Each of the two upper rollers that guide a sliding arm needs a stud that can shift it by at least 0.6 mm up or down, to take the play out of the arm. The stud passes through an 8 mm reamed hole in a plate 7.94 mm thick; the front of that plate is the datum. The roller has a 6 mm bore, is 11 mm wide and must have its middle 13.25 mm in front. Behind the plate is a 9.5 mm chassis with a 22 mm hole. A hood covers the front once the machine is built, so setting and locking happen from the back. A knock puts 880 N on the roller. We build 300 of these a year.

A stud with its roller seat 0.75 mm off centre moves the roller 0.75 mm each way when turned, and needs no slot or slide. It is turned from 12.7 mm hexagon C45, one end of it in jaws bored off centre.

The hexagon seats on the plate. With a small collar it is 7.75 mm high, which puts the middle of the 11 mm roller at 13.25 mm. Under 880 N, the 5.98 mm seat sees 880 x 5.5 / 21 = 230 MPa at its root. The 7.98 mm journal sees about the same at the plate, so neither is oversized.

The foot is 30 mm long. It reaches through a 10 mm spacer, which brings the M8 lock nut out of the chassis where a spanner fits. A slot 2 mm deep in the foot's end lets a screwdriver hold the setting while the nut is tightened. M6 at the front takes the roller's own lock nut.

The part in CadQuery (millimetres):

```python
"""Eccentric stud."""

import math

import cadquery as cq

INCH = 25.4
STUD_AF = INCH / 2
STUD_HEX = 6.75
STUD_COLLAR = 7.75
STUD_TIP = 26.5
THROW = 0.75
ECCENTRIC_IN = 30
SLOT_W = INCH / 16
SLOT_DEPTH = 2
STUD_NOSE = [(9.5, STUD_HEX), (9.5, STUD_COLLAR), (5.98, STUD_COLLAR), (5.98, 17), (4.6, 17), (4.6, 19), (6, 19), (6, STUD_TIP - 0.7), (4.6, STUD_TIP)]
ECCENTRIC_FOOT = [(6.2, -ECCENTRIC_IN), (8, 0.9 - ECCENTRIC_IN), (8, -16), (6.2, -16), (6.2, -14), (7.98, -14), (7.98, 0)]


def turned(outline, centre=0):
    """The solid that is revolved from a turned outline of diameters and heights."""
    points = [(0, outline[0][1]), *((d / 2, z) for d, z in outline), (0, outline[-1][1])]
    return cq.Workplane("XZ", origin=(centre, 0, 0)).polyline(points).close().revolve(360, (0, 0), (0, 1))


slot = (
    cq.Workplane("XY", origin=(0, 0, -ECCENTRIC_IN))
    .box(10, SLOT_W, SLOT_DEPTH, centered=(True, True, False))
)

stud = (
    cq.Workplane("XY")
    .polygon(6, STUD_AF / math.cos(math.pi / 6))
    .extrude(STUD_HEX)
    .union(turned(ECCENTRIC_FOOT))
    .union(turned(STUD_NOSE, centre=THROW))
    .cut(slot)  # it is set from behind, with the hood on
)

result = stud
```
